Please design the supports for the edge of a plastic canopy on a quadcopter; six per aircraft, 2,400 a year.

Each stands on a 1.5 mm aluminium plate, in a plain 4.0 mm hole. The canopy's inner face is 5.7 mm above the plate, and its wall is 1.8 mm thick with a 3 mm hole. An M2.5 x 6 screw comes down through it and is taken out whenever the electronics are serviced. Under the plate a folding arm sweeps past with only 0.2 mm of air, so nothing may stand out below, and no tool or nut can get there once the frame is closed.

If someone picks the aircraft up by one corner of the canopy, a single support may see the full 28 N, upward.

With no access from below, the thread has to stay in the plate for good. I turn a small threaded pillar from 6061-T6 and bond it in.

The body is 6 mm across and 5.7 high, so the canopy rests on it without being bent as the screw is tightened. Its shoulder overlaps the 4 mm hole by 1 mm all round and sets the height.

Below is a spigot of 3.94 mm, which leaves 0.03 mm a side for the adhesive. It is 1.4 mm long in the 1.5 mm plate and stays clear of the arm. The full lift of 28 N on the 14 mm2 of its straight flank is 2 MPa, modest for an epoxy.

The M2.5 thread goes right through, which is simple to tap. The screw enters by 4.2 mm, and metal thread stands repeated opening.

The model, in CadQuery:

```python
"""Shoulder insert."""

import cadquery as cq

PLATE = 1.5
CANOPY_WALL = 1.8
SHOULDER = 7.5
INSERT_D, INSERT_SPIGOT, INSERT_HOLE = 6, PLATE - 0.1, 4


def half_section(points):
    return cq.Workplane("XZ").polyline(points).close()


def insert_outside(height):
    return [(INSERT_HOLE / 2 - 0.3, -INSERT_SPIGOT), (INSERT_HOLE / 2 - 0.03, 0.3 - INSERT_SPIGOT), (INSERT_HOLE / 2 - 0.03, 0), (INSERT_D / 2, 0), (INSERT_D / 2, height)]


height = SHOULDER - CANOPY_WALL

result = (
    half_section([(0, -INSERT_SPIGOT), *insert_outside(height), (0, height)])
    .revolve(360, (0, 0, 0), (0, 1, 0))
    .faces(">Z")
    .workplane()
    .hole(2.5)
)
```
